In a flask heater a porcelain terminal block must stand upright beside the hot bowl, out of reach of spills.
- Base: a flat stainless deck, which must not be pierced here. From the plane of the block's back, 13 mm of deck is free outward and 3 mm inward.
- Block: 21 mm wide, 18 mm high, its middle 31.9 mm above the deck. One M3 x 6 screw through its middle holds it, with 4 mm of porcelain under the head. No nut can be reached behind.
- The bowl's wall stands 3 mm behind the block's back.
- The fitter's screwdriver pushes inward with about 30 N, up to 4.5 mm above the block's middle.
- Hot air, now and then damp. 6,000 a year.

The deck may not be pierced, so the part is spot-welded to it. For that, and for the damp heat, it is stainless 304 too. A bent strip does the job: 1.5 mm thick, as wide as the block, from a progressive die.

The upright is 40.9 mm high and backs the block up to its top edge. The foot points outward, under the block, where there is room for spot welds, and is 12 mm long over the upright.

The screwdriver's 30 N acts about 36 mm above the foot: 1,080 N mm on a section of 21 × 1.5²/6 = 7.9 mm³ gives 137 MPa, under the yield of 304. The upright itself gives about 0.4 mm, and 1.5 mm is free behind it.

With no access for a nut, the M3 hole is tapped in the sheet. Three turns of thread hold a 14 g block. The screw comes out only 0.5 mm behind, clear of the bowl.

The part in CadQuery (millimetres):

```python
"""Terminal angle. Stands on the tray and carries the terminal block on its face at x = 0."""

import cadquery as cq

SHEET = 0.8
FOOT_H = 14
FLOOR = FOOT_H + SHEET
POST_H = 70
TRAY_Z = FLOOR + POST_H
DECK_Z = TRAY_Z + SHEET
BLOCK = (21, 18, 15)
BLOCK_Z = 117.5
BLOCK_TOP = BLOCK_Z + BLOCK[1] / 2
ANGLE_T, ANGLE_FOOT = 1.5, 12

angle = (
    cq.Workplane("XZ")
    .polyline([
        (-ANGLE_T, 0),
        (ANGLE_FOOT - ANGLE_T, 0),
        (ANGLE_FOOT - ANGLE_T, ANGLE_T),
        (0, ANGLE_T),
        (0, BLOCK_TOP - DECK_Z),
        (-ANGLE_T, BLOCK_TOP - DECK_Z),
    ])
    .close()
    .extrude(BLOCK[0] / 2, both=True)
)

# inner bend radius of one thickness
angle = angle.edges(cq.selectors.NearestToPointSelector((0, 0, ANGLE_T))).fillet(ANGLE_T)
angle = angle.edges(cq.selectors.NearestToPointSelector((-ANGLE_T, 0, 0))).fillet(2 * ANGLE_T)

angle = (
    angle
    .copyWorkplane(cq.Workplane("YZ", origin=(0, 0, BLOCK_Z - DECK_Z)))
    .hole(3)  # M3
)

result = angle
```
